This part joins a ball nut to the beam that it raises and lowers.

- Datum: the vertical screw's axis, and the top of the nut's flange, in mm.
- Ball nut: body 24 diameter, standing 30 above the flange. Its upper end must stay free, as it is the travel stop. The flange has two holes for M4, 16 either side of the axis, parallel to the beam.
- Beam: an 8 thick plate whose back face is 45 in front of the axis. It can be drilled.
- Between them stands a fixed column, from 21 to 29 in front of the axis, with a slot 50 wide. The part runs up and down in this slot for 396.
- Vertical load 200 N running, 600 N peak, mostly upward.
- Dry interior.
- 200 a year.

Nut and beam lie on opposite sides of the column, so the part is a block that reaches through the slot. At 44 mm wide it has 3 mm of air on each side. It is milled from 6061, 63 mm deep.

It sits on top of the flange: the lifting force goes straight from flange to block, and the two M4 screws carry load only when the nut pulls down. It is 26 mm high, which leaves the nut's last 4 mm standing out to meet the stop. The 24.1 mm bore guides the nut and leaves 6 mm of wall behind it.

Two M5 screws from the beam enter 16 mm above the flange. With 600 N upward at 45 mm, the moment is 27 N m. The block pivots on its upper edge, 10 mm away, so each screw is pulled with 1,350 N, which sets M5 and a 13 mm thread. The rear corners are rounded by 8 mm.

CAD program (CadQuery, mm):

```python
"""Nut housing."""

import cadquery as cq

PX = (1, 0, 0)
NZ = (0, 0, -1)
PITCH = {3: 0.5, 4: 0.7, 5: 0.8, 6: 1, 8: 1.25, 12: 1.75}
BEAM_Y = 76
BEAM_THICK = 8
LIFT_SCREW = (102, 129)
LIFT_NUT_D = 24
LIFT_NUT_HOLES = (-16, 16)
NUT_HOUSING_HIGH, NUT_HOUSING_SCREWS = 26, (-12, 12)


def tapped(body, face, points, thread, depth, drilled):
    """Blind threads, drawn at their major diameter, and the tap drill's hole beyond."""
    return (
        body.copyWorkplane(face)
        .pushPoints(points)
        .hole(thread, depth)
        .copyWorkplane(face)
        .pushPoints(points)
        .hole(round(thread - PITCH[thread], 1), drilled)
    )


back = BEAM_Y + BEAM_THICK - LIFT_SCREW[1]
part = (
    cq.Workplane("XY", origin=(0, back, 0))
    .box(44, 18 - back, NUT_HOUSING_HIGH, centered=(True, False, False))
    .edges("|Z and >Y")
    .fillet(8)
    .copyWorkplane(cq.Workplane("XY", origin=(0, 0, NUT_HOUSING_HIGH)))
    .hole(LIFT_NUT_D + 0.1)
)

underside = cq.Workplane(cq.Plane((0, 0, 0), PX, NZ))
part = tapped(part, underside, [(u, 0) for u in LIFT_NUT_HOLES], 4, 13, 16)

back_face = cq.Workplane("XZ", origin=(0, back, 16))
part = tapped(part, back_face, [(u, 0) for u in NUT_HOUSING_SCREWS], 5, 13, 16)

result = part
```
